Each rotor of our toy quadcopter hangs on a steel shaft, and this gear turns it from below. Heights are from the joint of the body's shells, on the rotor's axis.

The shaft's knurled lower end is 1.6 mm in diameter, from −5.2 to 0 mm; above that it is 1.46 mm. A bronze bush with a 4 mm flange ends at +0.5 mm. The rotor's lift, about 0.5 N, pulls the gear against that flange, and the shaft needs 0.3 mm of end play there.

The motor's pinion has 12 teeth, module 0.3, 20°, profile shift +0.3, and spans −5.2 to −2 mm at 14.12 mm from the axis. A fixed ring of 12.8 mm inner radius begins at −3 mm and goes up. The housing above leaves a 4 mm radius free at −2 mm, closing to 2.6 mm at +1 mm.

Torque is 5.7 mN·m at 4,400 rpm, and 18 mN·m for 0.2 s if blocked. Grit is brushed out from below. 800,000 a year.

With 12 teeth on the pinion, centres of 14.12 mm call for 82 here. The profile shift is −0.3 to match the pinion's, and the tips reach 12.5 mm, just inside the fixed ring. A blocked rotor loads a tooth with 18 / 12.3 = 1.5 N, which is little for acetal, and acetal runs dry.

The face is 1.6 mm wide. Inside the toothed rim the web is only 0.8 mm thick, with five large holes, to keep the gear light.

The hub is 3.6 mm across at its ends and 6.2 mm tall, for a long grip on the shaft. Its bore is 1.54 mm, 0.06 mm under the knurl, and blind. The shaft is pressed home on the floor at −5.2 mm, which puts the hub's top at +0.2 mm and leaves the 0.3 mm of end play without a shim.

The mould parts in the web, and a pin gate in the middle of the hub's closed end fills the teeth evenly.

The model, in CadQuery:

```python
"""Main gear."""

import math
import cadquery as cq

DRAFT = 1
MODULE = 0.3
GEAR_TEETH = 82
SHIFT = 0.3
GEAR_Z = (-4.3, -2.7)
SHAFT_D = 1.6
SHAFT_Z = (-5.2, 24.5)
GEAR_HUB_Z = SHAFT_Z[0] - 0.8
KNURL_BITE = 0.06  # of the knurls into their plastic hubs, on the diameter
BUSH_LIP = 0.5
TOWER_Z = (1, 14)
END_PLAY = 0.3


def egg(z, x0, r0, x1, r1):
    """Two circles on the x axis and their common tangents."""
    cos = (r0 - r1) / (x1 - x0)
    sin = math.sqrt(1 - cos * cos)
    a, b, c, d = ((x + r * cos, way * r * sin) for x, r, way in ((x0, r0, 1), (x0, r0, -1), (x1, r1, -1), (x1, r1, 1)))
    return (
        cq.Workplane("XY", origin=(0, 0, z))
        .moveTo(*a)
        .threePointArc((x0 - r0, 0), b)
        .lineTo(*c)
        .threePointArc((x1 + r1, 0), d)
        .close()
    )


def turned(points):
    """A half section of (radius, z) points revolved about the z axis."""
    return cq.Workplane("XZ").polyline(points).close().revolve(360, (0, 0, 0), (0, 1, 0))


def lean(height, angle=DRAFT):
    return abs(height) * math.tan(math.radians(angle))


def recess(d, mouth, floor, angle):
    """A round pocket that is d across at the mouth and narrows by the draft to the floor."""
    return turned([(0, mouth), (d / 2, mouth), (d / 2 - lean(floor - mouth, angle), floor), (0, floor)])


def post(d, tip, root):
    """A boss that is d across at the tip and widens by the draft to the root."""
    return turned([(0, tip), (d / 2, tip), (d / 2 + lean(root - tip), root), (0, root)])


def hole(d, mouth, end, lead=0.2):
    """A straight hole with a lead-in at the mouth."""
    way = math.copysign(lead, end - mouth)
    return turned([(0, mouth), (d / 2 + lead, mouth), (d / 2, mouth + way), (d / 2, end), (0, end)])


def spur(z, teeth, shift):
    """Involute teeth of 20 degrees, thinned by 0.03 for backlash; one tooth points along x."""
    pitch, pressure = MODULE * teeth / 2, math.radians(20)
    base, root, tip = pitch * math.cos(pressure), pitch + MODULE * (shift - 1.25), pitch + MODULE * (shift + 1)
    thick = MODULE * (math.pi / 2 + 2 * shift * math.tan(pressure)) - 0.03

    def flank(r, way, k):
        roll = math.acos(min(base / r, 1))
        angle = 2 * math.pi * k / teeth + way * (thick / 2 / pitch + math.tan(pressure) - pressure - math.tan(roll) + roll)
        return r * math.cos(angle), r * math.sin(angle)

    middle = (max(base, root) + tip) / 2
    profile = cq.Workplane("XY", origin=(0, 0, z)).moveTo(*flank(root, -1, 0))
    for k in range(teeth):
        profile = (
            profile.threePointArc(flank(middle, -1, k), flank(tip, -1, k))
            .lineTo(*flank(tip, 1, k))
            .threePointArc(flank(middle, 1, k), flank(root, 1, k))
            .lineTo(*flank(root, -1, k + 1))
        )
    return profile.close()


low, high = GEAR_Z
middle, top = (low + high) / 2, TOWER_Z[0] - BUSH_LIP - END_PLAY

gear = spur(low, GEAR_TEETH, -SHIFT).extrude(high - low)
gear = gear.cut(recess(22.2, high, middle + 0.4, 10)).cut(recess(22.2, low, middle - 0.4, 10))

window = egg(low, 4.1, 1.6, 7.3, 3.6).extrude(high - low)
for k in range(5):
    gear = gear.cut(window.rotate((0, 0, 0), (0, 0, 1), 72 * k))

gear = gear.union(post(3.6, top, middle)).union(post(3.6, GEAR_HUB_Z, middle))
gear = gear.cut(hole(SHAFT_D - KNURL_BITE, top, SHAFT_Z[0]))  # blind: the shaft is pressed home on its floor

result = gear
```
